A webcam stands on a ball neck in a foot that snaps on to a tilting platform. This is the foot's upper part. Datum: a point on the tilt axis, x forward, z up, mm.
- Platform: deck top z 8, rear edge x -11.6, front edge x 28.1; side tabs with inner faces at y ±15.1, closing to ±15 at z 18.2. Their hooks hold down at z 18.2, x 10.6 to 17.6, reaching in to y ±14.2.
- Neck: 10 mm ball at x 15.5, z 17.8, with a 7.5 stem upward; leans 8° every way.
- A cap with a rubber ring pushes the ball up. Its mounting face is z 12.24, with 1.7 x 6 tapping screws at y ±8.
- Lower tray: 24.8 wide, top z 16.2, falling behind x 0 to a knuckle of radius 4.4 round its screws; 1.7 x 5 screws from both sides at x -16.3, z 6.1, heads 3.2 x 1.4.
- Loads: 30 N down at x 5; 10 N rearward, 26 above the ball.
- Indoors. Make 6,000 a year.

The ball needs a seat that fits whatever its exact size, so it bears on a cone whose wall stands 28° from vertical. The 8.4 mm throat above can't pass a 10 mm ball. A dome 4 mm high gives the cone its depth, and its 8.9 mm mouth stops the stem at 8.5° of lean.

Two bosses come down to z 12.24 for the cap.

The body is a 2 mm ABS shell. It is 30 mm wide at the hinge's level and drafted to 14.87 mm half width at the top, so each hook gets 0.68 mm of plastic. The front lip drops past the deck's edge with 0.36 mm of gap and keeps the foot from sliding back.

Two cheeks at the rear take the tray's screws, with the heads sunk flush.

Moulding suits the curved shell. The tool parts at the hinge's level, with a side pin for each screw hole.

The part in build123d (millimetres):

```python
"""Clip back."""

from math import cos, radians, sin, sqrt, tan
from build123d import *

DRAFT = 0.6  # degrees, on the deep moulded walls
LEAN = tan(radians(DRAFT))
FAR = 100  # a cut that runs right through
LEAD_IN = 0.3
HINGE_SCREW = (1.7, 5, 3.2, 1.4)
PILOT = {1.4: 1.1, 1.7: 1.3, 2: 1.6, 2.2: 1.7}  # cored holes for tapping screws
CLEAR = {1.4: 1.6, 1.6: 1.8, 1.7: 2, 2: 2.3, 2.2: 2.5, 2.5: 2.8, 3: 3.4}
CLIP_HALF, CLIP_T, CLIP_TOP, CLIP_FRONT, CLIP_BEND = 15, 2, 18.2, 30.4, 4.5
LIP_FOOT, LIP_R = 0.9, 4
HINGE_AT, KNUCKLE_R, CHEEK_T, HINGE_BORE = (-16.3, 6.1), 4.4, 2.6, 3.6
HINGE_SEAT = CLIP_HALF - HINGE_SCREW[3]
BALL_X = 15.5
BALL_Z = 17.8
BALL_R = 5
DOME_FOOT_R, DOME_TOP_R, DOME_H, THROAT_R, MOUTH_R = 7.5, 5.4, 4, 4.2, 4.45
SEAT_ANGLE, SOCKET_PLAY = 28, 0.15  # the ball bears on a cone, whatever its size
RING_BORE, RING_CORD, RING_SQUEEZE = 5, 2, 0.25  # the O-ring that brakes the ball; it slips before the tilt servo is forced
RING_DROP = sqrt((BALL_R + RING_CORD / 2 - RING_SQUEEZE) ** 2 - ((RING_BORE + RING_CORD) / 2) ** 2)
CAP_SCREW_Y = 8
CAP_BOSS_D = 3.8
CAP_TOP = BALL_Z - RING_DROP - RING_CORD / 2


def prism(plane, points):
    """A polygon on that plane."""
    with BuildSketch(plane) as outline:
        with BuildLine():
            Polyline(*points, close=True)
        make_face()
    return outline.sketch


def both_sides(points):
    """Half an outline, and its mirror image across the second axis."""
    return [*points, *((-u, v) for u, v in reversed(points))]


def patch(plane, u0, u1, v0, v1):
    return prism(plane, [(u0, v0), (u1, v0), (u1, v1), (u0, v1)])


def discs(plane, d, places=((0, 0),)):
    with BuildSketch(plane) as circles:
        with Locations(*places):
            Circle(d / 2)
    return circles.sketch


def mouths(plane, d, places=((0, 0),)):
    """Lead-in chamfers for holes that begin on that plane and run along its normal."""
    with BuildPart() as cones:
        with Locations(plane), Locations(*places):
            Cone(d / 2 + LEAD_IN, d / 2 - LEAD_IN, 2 * LEAD_IN, align=ON_FLOOR)
    return cones.part


def across(y):
    """The plane y = const, with x and z as its axes; it faces -y."""
    return Plane.XZ.offset(-y)


ON_FLOOR = (Align.CENTER, Align.CENTER, Align.MIN)


def clip_form(wall=0):
    """The side view of the clip's back, closed at the hinge's level; with a wall, the room under it."""
    rear, level = KNUCKLE_R - HINGE_AT[0] - wall, HINGE_AT[1]
    top, front, bend = CLIP_TOP - wall, CLIP_FRONT - wall, CLIP_BEND - wall
    toe = front + (top - bend - LIP_FOOT) * LEAN
    with BuildSketch(Plane.XZ) as side:
        with BuildLine():
            EllipticalCenterArc((0, level), rear, top - level, start_angle=90, arc_size=90)
            Line((0, top), (front - bend, top))
            RadiusArc((front - bend, top), (front, top - bend), bend)
            Polyline((front, top - bend), (toe, LIP_FOOT), (0, LIP_FOOT), (0, level), (-rear, level))
        make_face()
    return side.sketch


def between_cheeks():
    """The gap between the clip's two cheeks, up to the edge of its back."""
    half = lambda z: CLIP_HALF - CHEEK_T + (HINGE_AT[1] - z) * LEAN
    with BuildPart() as gap:
        extrude(clip_form(CLIP_T), FAR, both=True)
        extrude(patch(Plane.XZ, -FAR, 0, -FAR, HINGE_AT[1] + KNUCKLE_R + 0.2), FAR, both=True)
        extrude(prism(Plane.YZ, both_sides([(half(-FAR), -FAR), (half(CLIP_TOP), CLIP_TOP)])), FAR, both=True, mode=Mode.INTERSECT)
    return gap.part


CHEEK_FRONT = HINGE_AT[0] + KNUCKLE_R  # the cheeks rise straight from the knuckles


def under_clip():
    """The room under the clip's back, ahead of its cheeks."""
    with BuildPart() as room:
        extrude(clip_form(CLIP_T), FAR, both=True)
        ahead = [(CHEEK_FRONT, 0), (FAR, 0), (FAR, CLIP_TOP), (CHEEK_FRONT + 0.3, CLIP_TOP), (CHEEK_FRONT, HINGE_AT[1])]
        extrude(prism(Plane.XZ, ahead), FAR, both=True, mode=Mode.INTERSECT)
    return room.part


def on_seat(r):
    """The point of the ball's seat at that radius, from the ball's middle."""
    return r, (BALL_R - r * cos(radians(SEAT_ANGLE))) / sin(radians(SEAT_ANGLE))


BALL_AXIS = Axis((BALL_X, 0, 0), (0, 0, 1))
CAP_SCREWS = [(BALL_X, side * CAP_SCREW_Y) for side in (1, -1)]

level, under = HINGE_AT[1], CLIP_TOP - CLIP_T
with BuildPart() as flanks:
    # Seen from the front: drafted flanks, and the lip's round corners
    flank = both_sides([(CLIP_HALF - (level - LIP_FOOT) * LEAN, LIP_FOOT), (CLIP_HALF, level), (CLIP_HALF - (FAR - level) * LEAN, FAR)])
    with BuildSketch(Plane.YZ) as front:
        Polygon(*flank, align=None)
        fillet(front.vertices().group_by(Axis.Y)[0], LIP_R)
    extrude(amount=FAR)
    extrude(prism(Plane.YZ, flank), FAR, dir=(-1, 0, 0))
with BuildPart() as clip:
    extrude(clip_form(), CLIP_HALF + 1, both=True)
    extrude(discs(Plane.XZ, 2 * KNUCKLE_R, [HINGE_AT]), CLIP_HALF + 1, both=True)
    add(flanks.part, mode=Mode.INTERSECT)
    add(under_clip(), mode=Mode.SUBTRACT)
    add(between_cheeks(), mode=Mode.SUBTRACT)
    # Dome and ball socket
    with BuildSketch(Plane.XZ.shift_origin((BALL_X, 0, CLIP_TOP))):
        with BuildLine():
            Polyline((DOME_TOP_R, DOME_H), (0, DOME_H), (0, 0), (DOME_FOOT_R, 0))
            RadiusArc((DOME_FOOT_R, 0), (DOME_TOP_R, DOME_H), -DOME_FOOT_R)
        make_face()
    revolve(axis=BALL_AXIS)
    bore, crown = BALL_R + SOCKET_PLAY, CLIP_TOP + DOME_H - BALL_Z
    socket = [(0, -BALL_R), (bore + BALL_R * LEAN, -BALL_R), on_seat(bore), on_seat(THROAT_R), (MOUTH_R, crown), (0, crown)]
    revolve(prism(Plane.XZ.shift_origin((BALL_X, 0, BALL_Z)), socket), BALL_AXIS, mode=Mode.SUBTRACT)
    # Bosses for the ball cap
    extrude(discs(Plane.XY.offset(CAP_TOP), CAP_BOSS_D, CAP_SCREWS), under - CAP_TOP, taper=-DRAFT)
    extrude(discs(Plane.XY.offset(CAP_TOP), PILOT[1.7], CAP_SCREWS), CLIP_TOP - 1 - CAP_TOP, mode=Mode.SUBTRACT)
    add(mouths(Plane.XY.offset(CAP_TOP), PILOT[1.7], CAP_SCREWS), mode=Mode.SUBTRACT)
    # Hinge screws, sunk in the cheeks
    extrude(discs(Plane.XZ, CLEAR[1.7], [HINGE_AT]), FAR, both=True, mode=Mode.SUBTRACT)
    for side in (1, -1):
        extrude(discs(across(side * HINGE_SEAT), HINGE_BORE, [HINGE_AT]), -side * FAR, mode=Mode.SUBTRACT)

result = clip.part
```
